- Pivot housing of a support leg on a demolition machine. It is welded through two 12 mm bracket plates that stand 110 mm apart; their holes are cut to suit it.
- The leg's fork straddles it, with 144 mm between the fork's inner faces.
- Inside turns a 50 mm pin on two bronze bushes, one pressed in from each end. Each is 60 mm outside and 45 mm long, with a collar 75 mm across and 4.5 mm thick that rubs on the fork.
- Grease comes out of the pin at mid-length and has to reach both bushes.
- Load: 180 kN across the axis, shared by the bushes. Motion: slow swings through 100°.
- Needed: 480 a year.

The fork sets the length. From 144 mm I take two collars of 4.5 mm and 0.5 mm of play at each side, which leaves 134 mm. That is also flush with the outer faces of the plates.

The part is turned from S355 tube, which welds readily to the plates. Its outside is 85 mm, so the 75 mm collars bear fully on the end faces and the wall is 12.5 mm thick. Each bush then sees 90 kN / (50 × 45) = 40 MPa.

The 60 mm bore runs straight through. Welding pulls it out of line, so it is finished in line with its neighbours afterwards. Between the two bushes 44 mm of bore stay free, and this ring-shaped room passes the grease to both. All edges have 1 mm chamfers, which lead the bushes in.

CAD program (FreeCAD, mm):

```python
"""Root tube."""

import FreeCAD as App
import Part
from FreeCAD import Vector

LINK_PIN_D = 50
EDGE = 1
BUSH_WALL = 5
LINK_TUBE = 85
BRACKET_HALF = 67


def turned(*profile):
    """Feature: a profile of (diameter, z), revolved about z."""
    points = [Vector(d / 2, 0, z) for d, z in profile]
    face = Part.Face(Part.makePolygon(points + points[:1]))
    return face.revolve(Vector(0, 0, 0), Vector(0, 0, 1), 360)


def ring(bore, outside, z0, z1, edge=EDGE):
    """The profile of a ring with all four edges chamfered."""
    e = 2 * edge
    return [(bore + e, z0), (outside - e, z0), (outside, z0 + edge), (outside, z1 - edge), (outside - e, z1), (bore + e, z1), (bore, z1 - edge), (bore, z0 + edge)]


def seat(d):
    """The bore for the bush of a pin."""
    return d + 2 * BUSH_WALL


bore = seat(LINK_PIN_D)
outside = LINK_TUBE
z0 = -BRACKET_HALF
z1 = BRACKET_HALF

tube = turned(*ring(bore, outside, z0, z1))

result = tube
Part.show(result)
```
